- End stop for the last sun gear of a small planetary drive, so that it rubs on neither its neighbour's steel nor the aluminium behind.
- The neighbour is a steel carrier plate, 4.2 mm thick, with a 5 mm through hole on the axis. Its sun-side face is z = 0.
- An aluminium wall closes the hole's far side at z = 4.2.
- The sun is hardened steel with a flat, toothed end of 8.2 mm, wider than the hole. Its nominal place is z = −0.15, and it floats by a tenth or two.
- They turn against each other at up to 130 rpm, in grease. Spur gears give almost no thrust, so the load is light.
- Dropped in by hand during assembly; 1,000 a year.

Hardened steel will slide here for the life of the gears, so the stop is phosphor bronze, which runs well on it with little grease. It is a plain pin, turned from bar.

The length is what matters. At 4.3 mm it rests on the aluminium wall and stands 0.1 mm out of the 4.2 mm plate. If it were flush, the sun's 8.2 mm end would meet the steel round the hole as soon as it met the pad.

The diameter is 4.96 mm, a 0.04 mm slip fit, so it drops in without a press. Once the sun is in place it can't fall out and needs no fastening. Both ends have the same 0.3 mm chamfer, so it can't go in the wrong way round.

CAD program (build123d, mm):

```python
"""Thrust pad, drawn from its sun-side end: z = 0 here is z = -0.1 on the carrier plate."""

from build123d import *

LEAD_IN = 0.3
PILOT_PLAY = 0.04
SUN_SHORT = 0.1  # how far the pad stands out of the carrier plate, toward the sun
OUTPUT_T = 4.2
PAD_D, PAD_L = 5, OUTPUT_T + SUN_SHORT


def half_section(*corners):
    """A turned piece's half section through (diameter, z) corners."""
    with BuildSketch(Plane.XZ) as section:
        Polygon(*[(d / 2, z) for d, z in corners], align=None)
    return section.sketch


def ring_section(bore, d, width, inner=0, outer=0):
    """The half section of a ring or disc with chamfers in the bore and outside."""
    outside = [(d - 2 * outer, 0), (d, outer), (d, width - outer), (d - 2 * outer, width)] if outer else [(d, 0), (d, width)]
    inside = [(bore + 2 * inner, width), (bore, width - inner), (bore, inner), (bore + 2 * inner, 0)] if inner else [(bore, width), (bore, 0)]
    return half_section(*outside, *inside)


with BuildPart() as pad:
    revolve(ring_section(0, PAD_D - PILOT_PLAY, PAD_L, outer=LEAD_IN), Axis.Z)

result = pad.part
```
